A vertical slide carries screwdriver noses well in front of its rails. Design its central body, which joins carriages, ball nut and side cheeks.

- Datum: the ball screw's axis, and the height of the cheeks' middle screws.
- Rails run at y = ±62 mm. The size 20 carriages have their faces 25 mm behind the axis, are 77.5 mm long and have M5 threads on 36 x 32 mm, 6 mm deep.
- The ball nut has a 36 mm body and a 44 x 58 mm flange, with four M6 screws at ±16.6 mm.
- The cheeks' inner faces are at y = ±118 mm. Each has three M6 screws and two 8 mm dowels.
- A stop block is held at the back by M8 screws at y = ±27 mm.
- Thrust: 990 N upward, 190 mm in front of the axis.
- Another slide comes down to 176 mm above the datum.

The thrust tips the slide with 990 x 0.19 = 188 N m, and this decides the shape. A single carriage on each rail would have to take it as a moment within its own length. I put two on each rail, 80 mm apart, just over their 77.5 mm length. Each then carries 188 / 0.08 / 2 = 1.2 kN as a plain force.

The body is milled from 6061: a bar 236 x 60 x 50 mm with two ears, 48 mm wide, that rise to the upper carriages. They end 110 mm above the datum, well under the other slide. The 76 mm between them admits the nut's flange and a key.

The screw's axis lies in the middle of the 50 mm, so the 36 mm bore keeps 7 mm of wall front and back. Carriage screws are sunk 15 mm, so M5 x 40 ends 5 mm into the carriage.

The dowel holes are reamed together with the cheeks once the slide is square.

CAD program (CadQuery, mm):

```python
"""Nose saddle."""

import cadquery as cq

BOTH = (-1, 1)
CLEARANCE = {5: 5.5}
COUNTERBORE = {5: 10}
BLOCK_GRID = (36, 32)
Z_RAIL_Y = 62
SLIDE = (50, 236, 60)
SLIDE_END_HOLES, SLIDE_DOWELS = [(-15, 20), (0, 0), (15, -20)], [(-15, -20), (15, 20)]
NUT_D = 36
NUT_HOLES = [(x * 16.6, y * 16.6) for x in BOTH for y in BOTH]
STOP_BLOCK_SCREWS = (-27, 27)
NOSE_BLOCK_PITCH, SADDLE_EAR_W = 80, 48  # the nose slide has two carriages on each rail
LEAD = 0.5


def slide_screws():
    along, across = BLOCK_GRID
    return [(s * Z_RAIL_Y + v * across / 2, w * along / 2) for s in BOTH for w in BOTH for v in BOTH]


def nose_saddle_outline():
    """Corners (y, z); an ear rises to the second carriage on each rail."""
    _, y, z = (v / 2 for v in SLIDE)
    inner, outer = (Z_RAIL_Y + s * SADDLE_EAR_W / 2 for s in BOTH)
    half = [(y, -z), (y, z), (outer, z), (outer, z + NOSE_BLOCK_PITCH), (inner, z + NOSE_BLOCK_PITCH), (inner, z)]
    return half + [(-v, w) for v, w in half[::-1]]


x, y, z = (v / 2 for v in SLIDE)
saddle = (
    cq.Workplane("YZ", origin=(-x, 0, 0))
    .polyline(nose_saddle_outline())
    .close()
    .extrude(2 * x)
)

# the roots of the ears
saddle = (
    saddle.edges("|X")
    .edges(cq.selectors.BoxSelector((-1, -y + 10, z - 1), (1, y - 10, z + 1)))
    .fillet(8.5)
)

# the nut's bore, made from below
saddle = (
    saddle.copyWorkplane(cq.Workplane("YX", origin=(0, 0, -z)))
    .pushPoints([(0, 0)])
    .cskHole(NUT_D, NUT_D + 2 * LEAD, 90)
)

# carriage screws
saddle = (
    saddle.copyWorkplane(cq.Workplane("YZ", origin=(x, 0, 0)))
    .pushPoints([(v, w + rise) for rise in (0, NOSE_BLOCK_PITCH) for v, w in slide_screws()])
    .cboreHole(CLEARANCE[5], COUNTERBORE[5], 15)
)

# tapped holes and dowels in both ends
for s in BOTH:
    end = cq.Workplane(cq.Plane(origin=(0, s * y, 0), xDir=(1, 0, 0), normal=(0, s, 0)))
    saddle = (
        saddle.copyWorkplane(end)
        .pushPoints([(u, -s * w) for u, w in SLIDE_END_HOLES])
        .hole(6, 16)
        .copyWorkplane(end)
        .pushPoints([(u, -s * w) for u, w in SLIDE_DOWELS])
        .cskHole(8, 8 + 2 * LEAD, 90, 15)
    )

# nut screws and stop block screws
saddle = (
    saddle.copyWorkplane(cq.Workplane("XY", origin=(0, 0, z)))
    .pushPoints(NUT_HOLES)
    .hole(6, 13)
    .copyWorkplane(cq.Workplane("ZY", origin=(-x, 0, 0)))
    .pushPoints([(0, v) for v in STOP_BLOCK_SCREWS])
    .hole(8, 18)
)

result = saddle
```
